- Two boring heads slide on the same rails. This part holds a rubber buffer on the first head's column, so that the heads can't come closer than 255 mm, centre to centre. Their arms are 246 mm wide and must not touch, even with the buffer squeezed.
- Both columns are 150 mm wide, with flat steel sides that face each other.
- The axis is square to the column's side, 47 mm behind its front and 4.7 mm above the top of its 7.9 mm base plate. Plate and column wall are flush there.
- Buffer: 25 mm diameter, 15 mm high, with an M6 stud 18 mm long. It meets the other column squarely.
- Below the axis, the rail's top is 27 mm away.
- Load: a head of about 40 kg pushed up at 0.5 m/s, with the buffer giving some 7 mm.
- Wood dust and a little oil.
- 300 a year, one for each machine.

The length follows from the spacing: 255 - 150 - 15 = 90 mm. A plain round bar does the job, sawn from 19.05 mm bright S235, faced, and tapped M6 at the free end. The thread is 20 mm deep, so the 18 mm stud seats before it reaches the bottom.

The post straddles the seam between base plate and column wall, and is welded to both. It stays 18 mm above the rail.

A 40 kg head at 0.5 m/s brings 5 J. If the buffer gives 7 mm, the peak force is about 2 x 5 / 0.007 = 1,430 N. Over the section at the thread, 257 mm², that is 5.6 MPa, so strength doesn't set the diameter. The post is coated with its column, with the thread masked.

The model, in OpenSCAD:

```openscad
// Buffer post.

$fn = 96;

POST_D = 19.05;  // welded to the first head's column; its buffer meets the other column
POST_L = 90;
POST_THREAD = 20;
THREAD_D = 6;
PITCH = 1;
EDGE = 0.5;  // chamfer on turned ends
eps = 0.01;

// Hole from the origin down, open at the top.
module drill(d, depth) {
    translate([0, 0, -depth])
        cylinder(d = d, h = depth + eps);
}

// Blind threads, drilled three pitches deeper.
module tap(d, pitch, depth) {
    drill(d, depth);
    drill(d - pitch, depth + 3 * pitch);
}

module post() {
    difference() {
        rotate_extrude()
            polygon([
                [0, 0],
                [POST_D / 2, 0],
                [POST_D / 2, POST_L - EDGE],
                [POST_D / 2 - EDGE, POST_L],
                [0, POST_L]
            ]);
        translate([0, 0, POST_L])
            tap(THREAD_D, PITCH, POST_THREAD);
    }
}

post();
```
